Each side wall of a switchgear cabinet consists of two 2 mm sheets that butt 465 mm behind the front, and this part covers the upper stretch of that seam from inside and keeps both edges in one plane. Measured from the floor, it has to fit between a lever bracket that ends at 1042 mm and the roof's flange at 2170 mm; the instrument compartment's rear wall stands 43 mm in front of the seam, and the breaker stays 111 mm inside the sheets. The outside must stay flat for the neighbouring panel, the air is indoor air with condensation, and 1200 pieces a year serve both sides of 600 cabinets.

A long, thin seam needs a strip that stays straight between few fixings. I fold 2 mm coated steel into a shallow channel, 80 mm wide and 1075 mm long, with 16 mm flanges along its whole length. A flat strip could bow away from the seam between rivets 530 mm apart; the flanges stiffen it, and still leave 95 mm to the breaker.

The 80 mm width puts 40 mm on each sheet and keeps 3 mm from the instrument compartment's wall. The length runs from 1090 to 2165 mm, which is 48 mm above the lever bracket and 5 mm under the roof's flange.

Six 4.9 mm holes take rivets, 20 mm to each side of the seam. They lie symmetrically about the long centre line, so one piece fits the left and the right wall. With pairs only at 1130 and 1660 mm above the floor, the last 505 mm of the strip would hang free and hold neither sheet's edge. So a third pair sits at 2125 mm, which is 1035 mm from the strip's lower end and, like the lowest pair, 40 mm from its edge. I ask the side sheets' designer for the hole to match in each sheet: 4.9 mm, 2125 mm above the floor and 20 mm from the seam, countersunk to 9 mm from outside so that the rivet's head lies flush. The strip is laser cut and folded, and the coated sheet needs no paint inside the cabinet.

The part in CadQuery (millimetres):

```python
"""Upper splice.

x runs across the seam, y up from the strip's lower end, which lies 1090 above the floor, and z from the side sheets into the cabinet.
"""

import cadquery as cq

RIVET_HOLE = 4.9
T = 2
SPLICE_W, SPLICE_D = 80, 16
SPLICES = ((45, 600), (1090, 2165))
SPLICE_RIVETS = ((300, 560), (1130, 1660, 2125))  # heights above the floor

k = 1

bottom, top = SPLICES[k]
length = top - bottom
rivets = [(x, z - bottom) for x in (-20, 20) for z in SPLICE_RIVETS[k]]

# the inside radius of the bends is one thickness
inside = (
    cq.Workplane("XY", origin=(0, 0, T))
    .box(SPLICE_W - 2 * T, length, SPLICE_D - T, centered=(True, False, False))
    .edges("|Y and <Z")
    .fillet(T)
)

result = (
    cq.Workplane("XY")
    .box(SPLICE_W, length, SPLICE_D, centered=(True, False, False))
    .edges("|Y and <Z")
    .fillet(2 * T)
    .cut(inside)
)

holes = cq.Workplane("XY").pushPoints(rivets).circle(RIVET_HOLE / 2).extrude(T)
result = result.cut(holes)
```
